- Job: carry four planet pins in an excavator gearbox and pass their torque to a central toothed sleeve.
- Datum: the main axis, and the plane on which the pin heads seat from below (z = 0).
- Pins: 44 mm u6 shanks, pressed in from below, at radius 92.5 mm and 46, 134, 226 and 314 degrees. Heads are 50 mm across.
- Planets: undersides at z = 33. Leave them at least 2 mm of air.
- Sleeve: 22 teeth, module 4, 25 degrees, 88 mm tips, 78 mm roots, 5.88 mm thick at 88 mm diameter. Its shoulder, 96 mm across, supports the carrier at z = −16.5.
- Retaining ring on the sleeve: underside at z = 23.7, 101 mm across, spread by 3.5 mm to fit.
- Torque: 3,000 N m lasting, 8,000 N m rare shock, both ways.
- Turns in a 275 mm chamber, in gear oil at up to 90 °C.
- Mass: 9 kg at most.
- 3,000 a year.

The pins need a stiff plate with plenty of steel round each press fit, within 9 kg. A 216 mm square, 30 mm thick, with 43 mm corners leaves 19 mm outside the holes and weighs about 8 kg. A round plate with the same wall would weigh 2.6 kg more. The corners reach 134.9 mm, inside the chamber's 137.5 mm.

The retaining ring sets the recess floor at z = 23.5, 0.2 mm below it. At 128 mm across, the recess gives room to spread the ring and leaves 6.5 mm to the pin holes.

A 116 mm hub reaches down to the shoulder and makes the spline 40 mm long. Bearing from 82 to 88 mm diameter, it sees about 73 MPa at the shock. It has 0.3 mm of play, because both sides move in quenching.

The steel is forged 42CrMo4, quenched and tempered. The spline is open at both ends for the broach, and the pin holes are ground after heat treatment.

The part in CadQuery (millimetres):

```python
"""Carrier."""

import cadquery as cq
from math import acos, cos, degrees, pi, radians, sin, tan

PLANET = {"module": 4, "teeth": 20, "pressure_angle": 25, "shift": 0.25, "backlash": 0.3}
SUN = {**PLANET, "teeth": 22, "shift": 0, "backlash": 0.4}
DEDENDUM, ROOT_ROUND = 1.25, 0.25  # in modules
SPLINE_PLAY = 0.3  # the carrier's spline has the form of the sun's teeth and centres on their flanks; both stay as quenched
SPLINE = {**SUN, "backlash": SUN["backlash"] - SPLINE_PLAY}
INPUT_TEETH, RING_TEETH = 25, 65  # the gearbox's input sun and ring gear
MESH_STEP = 360 / (INPUT_TEETH + RING_TEETH)  # a planet meshes with both only at these steps
SPLINE_L = 40
PLATE, CORNER_R, PLATE_EDGE, PIN_CIRCLE = 216, 43, 1, 185
PLATE_T, RECESS_DEPTH = 30, 6.5
RECESS_D, RECESS_R = 128, 2
HUB_D, HUB_R, HUB_H = 116, 2, SPLINE_L + RECESS_DEPTH - PLATE_T  # the spline runs on through a hub at the back
SPLINE_MINOR, SPLINE_MAJOR, SPLINE_CHAMFER = 82, 91, 2
PIN_SPREAD = 23 * MESH_STEP  # a quarter turn is no whole number of steps, so the pins are 92 and 88 degrees apart
PIN_ANGLES = [PIN_SPREAD / 2, 180 - PIN_SPREAD / 2, 180 + PIN_SPREAD / 2, -PIN_SPREAD / 2]
PIN_HOLE = 44  # ground to H6
SPLINE_TURN = 92.5


def polar(r, angle):
    return r * cos(radians(angle)), r * sin(radians(angle))


PINS = [polar(PIN_CIRCLE / 2, angle) for angle in PIN_ANGLES]


def half_tooth(r, module, teeth, pressure_angle, shift, backlash):
    """Degrees from the middle of a tooth to its involute flank at radius r."""
    a = radians(pressure_angle)
    b = acos(module * teeth / 2 * cos(a) / r)
    return degrees((pi / 2 + 2 * shift * tan(a) - backlash / module) / teeth + tan(a) - a - tan(b) + b)


def toothed(gear, tip_d, turn=0):
    """The outline of a spur gear with rounded roots; one tooth points along turn."""
    pitch = 360 / gear["teeth"]
    root = gear["module"] * (gear["teeth"] / 2 + gear["shift"] - DEDENDUM)
    foot, tip = root + ROOT_ROUND * gear["module"], tip_d / 2
    flank = [(r, half_tooth(r, **gear)) for r in (foot + (tip - foot) * k / 5 for k in range(6))]
    outline = cq.Workplane("XY").moveTo(*polar(foot, turn - flank[0][1]))
    for at in (turn + k * pitch for k in range(gear["teeth"])):
        rise = [polar(r, at - half) for r, half in flank]
        fall = [polar(r, at + half) for r, half in reversed(flank)]
        outline = (
            outline.spline(rise[1:], includeCurrent=True)
            .threePointArc(polar(tip, at), fall[0])
            .spline(fall[1:], includeCurrent=True)
            .threePointArc(polar(root, at + pitch / 2), polar(foot, at + pitch - flank[0][1]))
        )
    return outline.close()


def rims(part, d, z):
    """The round edges of diameter d at this height."""
    return part.edges("%CIRCLE").filter(
        lambda e: abs(e.radius() - d / 2) < 0.001 and abs(e.Center().z - z) < 0.001
    )


floor = PLATE_T - RECESS_DEPTH

carrier = (
    cq.Workplane("XY")
    .rect(PLATE, PLATE)
    .extrude(PLATE_T)
    .edges("|Z")
    .fillet(CORNER_R)
    .faces("|Z")
    .edges()
    .chamfer(PLATE_EDGE)
)
carrier = carrier.union(cq.Workplane("XY").circle(HUB_D / 2).extrude(-HUB_H))
carrier = rims(carrier, HUB_D, 0).fillet(HUB_R)
carrier = carrier.faces(">Z").workplane(origin=(0, 0, 0)).pushPoints(PINS).hole(PIN_HOLE)
carrier = (
    carrier.faces(">Z")
    .workplane(origin=(0, 0, 0))
    .cboreHole(SPLINE_MINOR, RECESS_D, RECESS_DEPTH)
)
carrier = rims(carrier, RECESS_D, floor).fillet(RECESS_R)
carrier = rims(carrier, SPLINE_MINOR, floor).chamfer(SPLINE_CHAMFER)
for d, z in (RECESS_D, PLATE_T), (PIN_HOLE, 0), (HUB_D, -HUB_H), (SPLINE_MINOR, -HUB_H):
    carrier = rims(carrier, d, z).chamfer(PLATE_EDGE)
carrier = carrier.cut(toothed(SPLINE, SPLINE_MAJOR, SPLINE_TURN).extrude(PLATE_T, both=True))

result = carrier
```
